A protective cage of 32 mm round tube surrounds the engine of a 330 kg bank mower. On each side an upper rail and a lower, outer side tube run fore and aft, parallel to each other. The side tube's axis lies 126 mm further out and 121 mm lower than the rail's. We want struts between them, to be welded in, that lean so that the lower end sits 66 mm further back than the upper. If the machine rolls over, one strut may have to take 10 kN along its length. The same strut must fit left and right. It stands in the rain and is powder coated with the cage. Plan for 800 a year.

Between the two axes the strut measures √(126² + 66² + 121²) = 187 mm. It is a straight strut loaded along its length, so plain stock will do: 25 mm square tube with 2 mm walls, in weldable S235. Its section is about 174 mm², so 10 kN gives 58 MPa, and at this length buckling is no concern.

25 mm is narrower than the 32 mm tubes, so each end can sit fully against its tube. The ends are coped with a hole saw of the tube's diameter, tilted 20.7 degrees for the lean. A close joint all round lets one fillet weld seal the strut against water. The blank is sawn to 175 mm, which is just long enough for both copes.

Both copes have the same tilt, so the strut can be turned to fit either side.

CAD program (CadQuery, mm):

```python
"""Brace, drawn along z about its middle. It stands upside down here: the rail is at -z, the lower side tube (LOOP) at +z."""

import math
import cadquery as cq

CAGE_D = 32
COPE_LAND = 6
RAIL_X = 155
RAIL_Z = 665
LOOP_X = 281
LOOP_Z = 544
BRACE = 25
BRACE_WALL = 2
BRACE_RAKE = 66


def sin(degrees):
    return math.sin(math.radians(degrees))


def cos(degrees):
    return math.cos(math.radians(degrees))


BRACE_SPAN = cq.Vector(LOOP_X - RAIL_X, BRACE_RAKE, LOOP_Z - RAIL_Z)
BRACE_SKEW = math.degrees(math.asin(BRACE_RAKE / BRACE_SPAN.Length))


def square_tube(side, thickness, length):
    bore = side - 2 * thickness
    outside = cq.Workplane("XY").box(side, side, length).edges("|Z").fillet(2 * thickness)
    inside = cq.Workplane("XY").box(bore, bore, length).edges("|Z").fillet(thickness)
    return outside.cut(inside)


half, way = BRACE_SPAN.Length / 2, cq.Vector(0, cos(BRACE_SKEW), sin(BRACE_SKEW))
brace = square_tube(BRACE, BRACE_WALL, 2 * (half - COPE_LAND))
for end in (-half, half):  # coped to rail and side tube
    barrel = (
        cq.Workplane(cq.Plane(origin=(0, 0, end), xDir=(1, 0, 0), normal=way))
        .circle(CAGE_D / 2)
        .extrude(CAGE_D, both=True)
    )
    brace = brace.cut(barrel)

result = brace
```
